We need a cross frame for the nose of a survey drone's hull, 100 a year, which stiffens the shell and backs the battery's front stop. Measured from the chord plane at mid-width, the hull's inside at this station reaches about 106 mm up and 65 mm down, and its outside closes to an edge about 105 mm to each side; the stop presses on the frame's rear face between z = -38 and 13 mm, 62 mm to each side, with up to 302 N (8.8 kg at 3.5 g). The frame also seats the rear end of an 8 mm pitot probe at z = -8 mm, whose 3 mm hose turns down just ahead of the frame and must pass aft along the belly, in a bay that sees -20 to 55 °C and damp.

The job is a flat wall that follows the hull and takes a push, so I laser-cut it from 4 mm birch plywood and seal it against damp. Its edge follows both skins and runs 92 mm to each side, where it ends straight and free, about 49 mm high, some 13 mm short of the hull's outer edge. The laser cuts it square but the hull widens aft, so the 0.1 mm for glue holds at the front face only and opens to about 2 mm at the rear face; a thickened structural adhesive must fill that wedge.

The middle band stays whole behind the battery stop, apart from the 8.2 mm hole that seats the probe. Above it, from z = 28 to 88 mm, a tapered window with rounded corners takes out weight where nothing presses; 15 mm of wood remain between it and the stop's upper edge.

Below, a notch 44 mm wide opens to the belly and rises to z = -42 mm. It lets the hose through with room to spare, and ends just under the stop's bearing area.

CAD program (OpenSCAD, mm):

```openscad
// Nose frame.

$fn = 96;

BOND = 0.1;
EDGE = 0.9;                   // half the thickness of a trailing edge
POD_WALL = 2;
PLY = 4;
// x, nose, tail, crown, crest, belly, keel, body
POD_HALF = [[0, -658, 876, 168, -290, 134, -228, 1], [50, -633, 868, 155, -280, 126, -223, 1],
            [100, -580, 768, 124, -248, 103, -204, 1], [150, -502, 630, 91, -200, 70, -174, 0.85]];
POD = [for (k = [len(POD_HALF) - 1 : -1 : 1]) [for (i = [0 : 7]) i == 0 ? -POD_HALF[k][0] : POD_HALF[k][i],],
       each POD_HALF];
NOSE_FRAME_Y = -572;
NOSE_FRAME_HALF = 92;
PROBE_Z = -8;
PROBE_D = 8;
eps = 0.1;

// The cubic from a to b with the given slopes at its ends, at the share t of the step.
function cubic(t, step, a, b, slope_a, slope_b) =
    (1 + 2 * t) * pow(1 - t, 2) * a + t * pow(1 - t, 2) * step * slope_a
    + t * t * (3 - 2 * t) * b + t * t * (t - 1) * step * slope_b;

function rate(rows, k, i) =
    let (j = min(max(k, 0), len(rows) - 2))
    (rows[j + 1][i] - rows[j][i]) / (rows[j + 1][0] - rows[j][0]);

function slope(rows, j, i) =
    let (p = rate(rows, j - 1, i), q = rate(rows, j, i))
    p * q > 0 ? 2 * p * q / (p + q) : 0;

// The row at x, on curves that pass through the given rows and never overshoot them.
function along(rows, x) =
    let (k = min(max(len([for (r = rows) if (r[0] <= x) 1]) - 1, 0), len(rows) - 2),
         step = rows[k + 1][0] - rows[k][0],
         t = (x - rows[k][0]) / step)
    [for (i = [1 : 7]) cubic(t, step, rows[k][i], rows[k + 1][i], slope(rows, k, i), slope(rows, k + 1, i))];

// One side of an aerofoil: 0 at the nose (s = 0) and tail (s = 1), 1 at the crest.
function hump(s, crest, lead = 0.5, trail = 1, fall = 0) =
    let (decay = lead / crest - trail / (1 - crest) - 2 * fall * crest)
    pow(s / crest, lead) * pow((1 - s) / (1 - crest), trail)
    * exp(decay * (crest - s) + fall * (crest * crest - s * s));

// The point of the upper (side 1) or lower (-1) skin at the share s of the chord.
function spot(rows, x, s, side) =
    let (r = along(rows, x),
         nose = r[0], tail = r[1], crown = r[2], crest = r[3], belly = r[4], keel = r[5], body = r[6],
         high = side > 0
             ? crown * hump(s, (crest - nose) / (tail - nose), fall = 1.8 * body)
             : belly * hump(s, (keel - nose) / (tail - nose), 0.5 + 0.3 * body, 1 - 0.5 * body))
    [x, nose + s * (tail - nose), side * (high + EDGE * s)];

function normal(rows, x, share, side) =
    let (s = min(max(share, 2e-4), 0.995),
         span = spot(rows, x + 0.5, s, side) - spot(rows, x - 0.5, s, side),
         chord = spot(rows, x, s + 1e-4, side) - spot(rows, x, s - 1e-4, side),
         n = cross(span, chord))
    n / norm(n) * side;

// The height of the point at x, y that lies depth under the skin.
function under(rows, x, y, side, depth, out, rounds = 5) =
    let (u = x + out[0] * depth,
         r = along(rows, u),
         s = min(max((y + out[1] * depth - r[0]) / (r[1] - r[0]), 0), 1),
         n = normal(rows, u, s, side))
    rounds > 1 ? under(rows, x, y, side, depth, n, rounds - 1)
               : spot(rows, u, s, side)[2] - n[2] * depth;

// The slope at the end of a spline, from its three outermost steps h and their rates d.
function end_slope(h, d) =
    let (a = (d[1] - d[0]) / (h[0] + h[1]),
         b = (d[2] - d[1]) / (h[1] + h[2]))
    d[0] - h[0] * a + h[0] * (h[0] + h[1]) * (b - a) / (h[0] + h[1] + h[2]);

// The slopes m, evened out until the curvature is continuous at every inner point.
function relax(h, d, m, rounds = 40) =
    rounds == 0 ? m :
    let (n = len(h))
    relax(h, d, [for (i = [0 : n]) i == 0 || i == n ? m[i] :
        (3 * (h[i] * d[i - 1] + h[i - 1] * d[i]) - h[i] * m[i - 1] - h[i - 1] * m[i + 1])
        / (2 * (h[i - 1] + h[i]))], rounds - 1);

// A smooth curve through the points p, with so many facets from each to the next.
function spline(p, facets = 8) =
    let (n = len(p) - 1,
         h = [for (i = [0 : n - 1]) norm(p[i + 1] - p[i])],
         d = [for (i = [0 : n - 1]) (p[i + 1] - p[i]) / h[i]],
         first = end_slope([h[0], h[1], h[2]], [d[0], d[1], d[2]]),
         last = end_slope([h[n - 1], h[n - 2], h[n - 3]], [d[n - 1], d[n - 2], d[n - 3]]),
         m = relax(h, d, [for (i = [0 : n]) i == 0 ? first : i == n ? last : d[i]]))
    [for (i = [0 : n - 1]) for (k = [0 : facets - 1]) cubic(k / facets, h[i], p[i], p[i + 1], m[i], m[i + 1]),
     p[n]];

// One edge of a flat frame that stands across the pod at y, between the skins.
function web_edge(rows, y, half, thickness, wall, count, side) =
    spline([for (k = [0 : count])
        let (x = -half + 2 * half * k / count)
        [x, side * min([for (f = [-1, 1])
            side * under(rows, x, y + f * thickness / 2, side, wall + BOND, [0, 0, side])])]]);

// The outline of the frame: X along it, Y up.
module across(y, half, thickness) {
    count = max(round(half / 6), 24);
    top = web_edge(POD, y, half, thickness, POD_WALL, count, 1);
    bottom = web_edge(POD, y, half, thickness, POD_WALL, count, -1);
    polygon(concat(top, [for (k = [len(bottom) - 1 : -1 : 0]) bottom[k]]));
}

// A rounded outline from the corners of one half.
module symmetric(half, radius) {
    offset(r = radius) offset(delta = -radius)
        polygon(concat(half, [for (k = [len(half) - 1 : -1 : 0]) [-half[k][0], half[k][1]]]));
}

module rounded_rectangle(width, height, radius) {
    offset(r = radius) square([width - 2 * radius, height - 2 * radius], center = true);
}

linear_extrude(PLY, center = true)
    difference() {
        across(NOSE_FRAME_Y, NOSE_FRAME_HALF, PLY);
        symmetric([[50, 28], [50, 66], [20, 88]], 8);
        translate([0, PROBE_Z]) circle(d = PROBE_D + 2 * BOND);
        translate([0, -61]) rounded_rectangle(44, 38, 4);      // the hose's way
    }
```
